- One of two links that stop a boat's lid at 100 degrees and hold it against a push.
- Datum: the lid's hinge axis, seen from the side.
- Lid end: a 3 mm pin between lugs 4.3 mm apart. With the lid shut it lies 45.5 mm ahead of the axis and 16.5 below; it swings with the lid.
- Deck end: the link slides over a fixed saddle, 78.5 mm ahead and 22.1 below, in a slot 4.5 mm wide. It must catch there at 100 degrees. A 14 mm wide opening further ahead lets its end drop through at assembly.
- Pull: 91 N, from 20 N at the lid's edge.
- Splashed, shaded, moved a few times a week. For 20,000 boats a year, 40,000 pieces.

With the lid at 100 degrees the pin stands 70 mm behind the saddle and 70 mm above it. A straight bar with a cross-piece at its end catches there if it is 100 mm long. When the lid shuts, the bar slides forward and lies flat under the deck.

The bar is 3.5 mm thick, with 0.4 mm of play on each side in the lugs, and 6 mm deep. The pull of 91 N gives 4.3 MPa in it and 91 / (4.75 × 3.5) = 5.5 MPa beside the eye's hole. The cross-piece is 12 mm wide, too wide for the 4.5 mm slot, but passes the 14 mm opening. It is cored from both ends to avoid a thick lump.

PP-GF30 is stiff, doesn't corrode and slides on the saddle without grease. The gate sits at the eye, so the fibres lie along the pull. Moulding forms eye, bar and cross-piece in one shot, parted through the middle, without slides.

The model, in FreeCAD:

```python
"""Lid stay, drawn about its pin, whose axis is z, with the bar along -x.

The hinge, pivot and saddle below are places on the boat: y runs aft and z up.
"""

from math import asin, atan2, cos, degrees, hypot, radians, tan

import FreeCAD as App
import Part
from FreeCAD import Vector

DRAFT = 1.0
HINGE_Y = 233.5
HINGE_Z = 214.5
LID_OPEN = 100
STAY_PIVOT = (188, 198)
STAY_SADDLE = (155, 192.4)
STAY_THICK = 3.5
STAY_R = 3
STAY_EYE = 4
STAY_TEE = 12
PIN_RUN = 3.25


def lean(height, draft=DRAFT):
    return abs(height) * tan(radians(draft))


def rectangle(x0, x1, y0, y1, z=0, grow=0):
    """A closed wire at height z, moved outward by grow."""
    x0, x1, y0, y1 = x0 - grow, x1 + grow, y0 - grow, y1 + grow
    return Part.makePolygon([Vector(x0, y0, z), Vector(x1, y0, z), Vector(x1, y1, z), Vector(x0, y1, z), Vector(x0, y0, z)])


def peg(d, z0, z1, at=(0, 0), draft=DRAFT):
    """A round peg or hole along z, d across at z0 and narrowing toward z1."""
    return Part.makeCone(d / 2, d / 2 - lean(z1 - z0, draft), abs(z1 - z0), Vector(at[0], at[1], z0), Vector(0, 0, z1 - z0))


def stay_line(lid):
    """The stay's pivot (y, z) with the lid that far open, and its slope as it lies on the saddle."""
    arm = Vector(STAY_PIVOT[0] - HINGE_Y, STAY_PIVOT[1] - HINGE_Z, 0)
    y, z, _ = App.Rotation(Vector(0, 0, 1), -lid).multVec(arm) + Vector(HINGE_Y, HINGE_Z, 0)
    ahead, down = y - STAY_SADDLE[0], z - STAY_SADDLE[1]
    return y, z, degrees(atan2(down, ahead) - asin(STAY_R / hypot(ahead, down)))


def stay_length():
    """From the pivot to the T, which meets the catch as the lid comes to LID_OPEN."""
    y, _, slope = stay_line(LID_OPEN)
    return (y - STAY_SADDLE[0] + STAY_R) / cos(radians(slope))


length, half = stay_length(), STAY_THICK / 2

# the upper half, drafted from the parting plane at z = 0
bar = Part.makeLoft([
    rectangle(-length, 0, -STAY_R, STAY_R),
    rectangle(-length, 0, -STAY_R, STAY_R, half, -lean(half)),
], True, True)
eye = peg(2 * STAY_EYE, 0, half)
tee = peg(2 * STAY_R, 0, STAY_TEE / 2, (-length, 0))
upper = bar.multiFuse([eye, tee])

stay = upper.fuse(upper.mirror(Vector(0, 0, 0), Vector(0, 0, 1))).removeSplitter()
stay = stay.cut(Part.makeCylinder(PIN_RUN / 2, STAY_THICK + 2, Vector(0, 0, -half - 1)))
for way in (1, -1):
    stay = stay.cut(peg(2.4, way * STAY_TEE / 2, way * 1, (-length, 0)))  # cores out the T

result = stay
Part.show(result)
```
